This is the hand lever of a motorcycle front stand, loaded at its far end with up to 790 N square to it. Measure y forward from the stand's axle line, z up from the floor and x from the middle. It slides onto two round stubs, 27.8 mm across, at x = ±172, z = 19, which end at y = 325; they stick out of 32 mm tubes that end at y = 257, and an M10 bolt crosses each stub along x at y = 282. A hollow tie, 19 mm across with a 16.6 mm bore, joins its two sides at y = 525, z = 24, where they are 200 mm apart, and its air must escape while it is welded. Two floor pads, each located by a 6 mm pip from below, sit at x = ±136, y = 427. The grip must be at least 650 mm from the axles, with room for fingers beneath, and the part must lie flat in a 500 x 420 mm carton. 10,000 are needed a year.

One S235 tube, 32 x 2 mm, matches the tubes it meets and makes the whole lever in five draw bends. The hand's 396 N a side acts at y = 681; where the stubs end that is 141 Nm, or 110 MPa in the sized wall.

The legs start at y = 260, which leaves a 3 mm gap. They run straight past the stubs, turn inward, then run parallel again at 200 mm. These bends have a radius of 80 mm, and a 100 mm half circle closes the grip. The loop rises by 7 degrees, so its end clears the floor by 27 mm.

Each socket is sized to 28.18 mm for 68 mm, which gives 0.38 mm of play on the stub. The bolt holes are 10.1 mm, close enough for the bolt to act as a pin. The pads' 6 mm holes pierce only the lower wall. A 4 mm vent opens inside the tie's end, tilted by 15 degrees so that the drill passes under the opposite leg.

CAD program (OpenSCAD, mm):

```openscad
// Handle.

$fn = 96;

TUBE_D = 32;
TUBE_WALL = 2;
BEND_R = 80;  // the shoulders and the neck
VENT_D = 4;  // lets the air out of a strut while it is welded
TRACK = 344;  // between the stubs' axes
PAD_T = 3;  // as drawn outside the tube; sprung open on it, the pad stands 1 further out
PIP_D = 6;
SEAM_Y = 257;  // the end of the tubes that hold the stubs
SEAM_GAP = 3;
SOCKET_D = 28.18;  // both tubes' ends are sized with a 1 7/64 inch cutter
SPIGOT_L = 130;  // a stub's whole length
SPIGOT_IN = 62;  // its length in the tube that holds it
BOLT_Y = 282;
BOLT_HOLE = 10.1;
SHOULDER_Y = 371;  // the legs turn inward
NECK_Y = 483;  // they run parallel again, and rise
LOOP_R = 100;
LOOP_STRAIGHT = 100;
LOOP_RISE = 7;  // degrees
CROSSBAR_AT = 42;  // from the neck
VENT_TILT = 15;  // degrees; the crossbar's vent lies inside its end, and is drilled from under the opposite leg

BEND_FN = 144;  // segments in a full turn of the tube's axis
eps = 0.01;

LEG_Z = TUBE_D / 2 + PAD_T;
RISE = [0, cos(LOOP_RISE), sin(LOOP_RISE)];
NECK = [LOOP_R, NECK_Y, LEG_Z];
HANDLE_PATH = [
    [TRACK / 2, SEAM_Y + SEAM_GAP, LEG_Z],
    [TRACK / 2, SHOULDER_Y, LEG_Z],
    NECK,
    NECK + RISE * LOOP_STRAIGHT
];
PAD = (HANDLE_PATH[1] + NECK) * 0.5;

function left(point) = [-point.x, point.y, point.z];
function unit(v) = v / norm(v);

// Stations [point, direction] on an arc that starts at centre + out * r and heads along
function arc(centre, out, along, r, angle) =
    let (steps = ceil(BEND_FN * angle / 360))
    [for (i = [0:steps])
        let (a = angle * i / steps)
        [centre + r * (out * cos(a) + along * sin(a)), along * cos(a) - out * sin(a)]];

// The rounded corner at b, on the way from a to c
function bend(a, b, c) =
    let (
        u = unit(b - a),
        v = unit(c - b),
        angle = acos(u * v),
        inward = unit(v - u * (u * v)),
        centre = b - u * BEND_R * tan(angle / 2) + inward * BEND_R
    )
    arc(centre, -inward, u, BEND_R, angle);

function leg_bends(p) = concat(bend(p[0], p[1], p[2]), bend(p[1], p[2], p[3]));

right_leg = concat([[HANDLE_PATH[0], [0, 1, 0]]], leg_bends(HANDLE_PATH));
loop = arc([0, NECK_Y, LEG_Z] + RISE * LOOP_STRAIGHT, [1, 0, 0], RISE, LOOP_R, 180);
left_leg = concat(
    leg_bends([for (i = [3:-1:0]) left(HANDLE_PATH[i])]),
    [[left(HANDLE_PATH[0]), [0, -1, 0]]]
);
path = concat(right_leg, loop, left_leg);

// Solid round bar along the path
module bar(d) {
    n = $fn;
    last = len(path) - 1;
    points = [
        for (station = path)
            let (
                side = unit(cross(station[1], [0, 0, 1])),
                top = cross(side, station[1])
            )
            for (j = [0:n - 1])
                station[0] + d / 2 * (side * cos(360 * j / n) + top * sin(360 * j / n))
    ];
    skin = [
        for (i = [0:last - 1], j = [0:n - 1])
            let (
                a = i * n + j,
                b = i * n + (j + 1) % n
            )
            each [[a, b, b + n], [a, b + n, a + n]]
    ];
    ends = [
        [for (j = [n - 1:-1:0]) j],
        [for (j = [0:n - 1]) last * n + j]
    ];
    polyhedron(points, concat(skin, ends), convexity = 6);
}

module sockets() {
    for (x = [TRACK / 2, -TRACK / 2])
        translate([x, SEAM_Y + SEAM_GAP - eps, LEG_Z])
            rotate([-90, 0, 0])
                cylinder(d = SOCKET_D, h = SPIGOT_L - SPIGOT_IN + eps);
}

module bolt_holes() {
    translate([0, BOLT_Y, LEG_Z])
        rotate([0, 90, 0])
            cylinder(d = BOLT_HOLE, h = 2 * TRACK, center = true);
}

module crossbar_vent() {
    translate(NECK + RISE * CROSSBAR_AT)
        rotate([LOOP_RISE, 0, 0])
            rotate([0, 90 - VENT_TILT, 0])  // square to the tube
                translate([0, 0, -TUBE_D / 2])
                    cylinder(d = VENT_D, h = TUBE_D / 2, center = true);
}

module pip_holes() {
    for (x = [PAD.x, -PAD.x])
        translate([x, PAD.y, LEG_Z - TUBE_D])
            cylinder(d = PIP_D, h = TUBE_D);
}

difference() {
    bar(TUBE_D);
    bar(TUBE_D - 2 * TUBE_WALL);
    sockets();
    bolt_holes();
    crossbar_vent();
    pip_holes();
}
```
